Conveyor side channels stand on legs, and this part joins one leg to one channel. The fitter must be able to set the leg's angle on site. The datum is the lower outer edge of the channel.

- The channel's bottom flange is 30 mm wide, with two M8 threads 96 mm apart, 17 mm in from the outer face.
- The leg is a tube 50.8 mm wide, whose top is 15 mm below the datum. Upright, it stands midway between those two threads, its outer face 3.42 mm in from the channel's. On the centreline of its outer face are M8 threads 45 and 110 mm below the datum.
- The leg tilts 20° either way along the conveyor, then locks.
- Carry 500 N.
- 420 a year.

One of the leg's two threads can be the pivot and the other the lock. I pivot on the lower one. The upper bolt then runs in a curved slot of 65 mm radius that allows 25° each way, and tightening both bolts locks the leg. With the pivot 110 mm down, the leg's top corner swings up to 11.7 mm below the channel and still clears the flange by about 8 mm.

The part is an L of 3.42 mm mild steel, laser-cut with its slot and folded once. The 30 mm flange matches the channel's. At 500 N, the 15 mm from the web to the flange screws bends the fold to about 28 MPa over its 140 mm width. From 30 mm below the datum the web tapers from 140 to 60 mm, since only the two bolts on the centreline need metal there. It is powder coated.

The model, in OpenSCAD:

```openscad
// Gusset. Its top flange lies under z = 0 and its outer face on y = 0.

$fn = 96;
eps = 0.01;

HEAVY = 3.42;
BEND = 1.25;  // inside radius of every fold, in thicknesses
CLEAR_8 = 9;
FRAME_W = 446;
FLANGE = 30;
STAND_PITCH = 96;
STAND_SCREW_Y = FRAME_W / 2 - 17;
GUSSET = [140, 130];
GUSSET_FOOT = 60;
GUSSET_NECK = 30;
GUSSET_BOLT_DROPS = [45, 110];
GUSSET_TILT = 25;  // it tilts on the lower bolt; the upper one locks it in a curved slot

HALF_W = FRAME_W / 2;

width = GUSSET[0];
height = GUSSET[1];
half = width / 2;
lock = GUSSET_BOLT_DROPS[0];
pivot = GUSSET_BOLT_DROPS[1];

function arc(r, from, to, steps, at = [0, 0]) =
    [for (i = [0:steps])
        let (a = from + (to - from) * i / steps)
        at + r * [cos(a), sin(a)]];

// Section of the folded sheet, with x along the flange and y up the web.
module folded(t) {
    radius = BEND * t;
    centre = [radius + t, -radius - t];
    polygon(concat(
        [[FLANGE, 0]],
        arc(radius + t, 90, 180, $fn / 4, centre),
        [[0, -height], [t, -height]],
        arc(radius, 180, 90, $fn / 4, centre),
        [[FLANGE, -t]]
    ));
}

// Slot of width d along an arc of radius r, tilt degrees to each side of +y.
module slot_arc(r, tilt, d) {
    polygon(concat(
        arc(r + d / 2, 90 - tilt, 90 + tilt, 2 * tilt),
        arc(r - d / 2, 90 + tilt, 90 - tilt, 2 * tilt)
    ));
    for (a = [90 - tilt, 90 + tilt])
        rotate(a) translate([r, 0]) circle(d = d);
}

// What is cut from the web, seen from the front.
module web_cuts() {
    for (s = [0, 1])
        mirror([s, 0])
            polygon([
                [half, -GUSSET_NECK],
                [GUSSET_FOOT / 2, -height],
                [GUSSET_FOOT / 2, -height - eps],
                [half + eps, -height - eps],
                [half + eps, -GUSSET_NECK]
            ]);
    translate([0, -pivot]) {
        circle(d = CLEAR_8);
        slot_arc(pivot - lock, GUSSET_TILT, CLEAR_8);
    }
}

difference() {
    rotate([90, 0, 90])
        linear_extrude(width, center = true)
            folded(HEAVY);

    rotate([90, 0, 0])
        linear_extrude(4 * HEAVY, center = true)
            web_cuts();

    for (s = [-1, 1])
        translate([s * STAND_PITCH / 2, HALF_W - STAND_SCREW_Y, -HEAVY - eps])
            cylinder(d = CLEAR_8, h = HEAVY + 2 * eps);
}
```
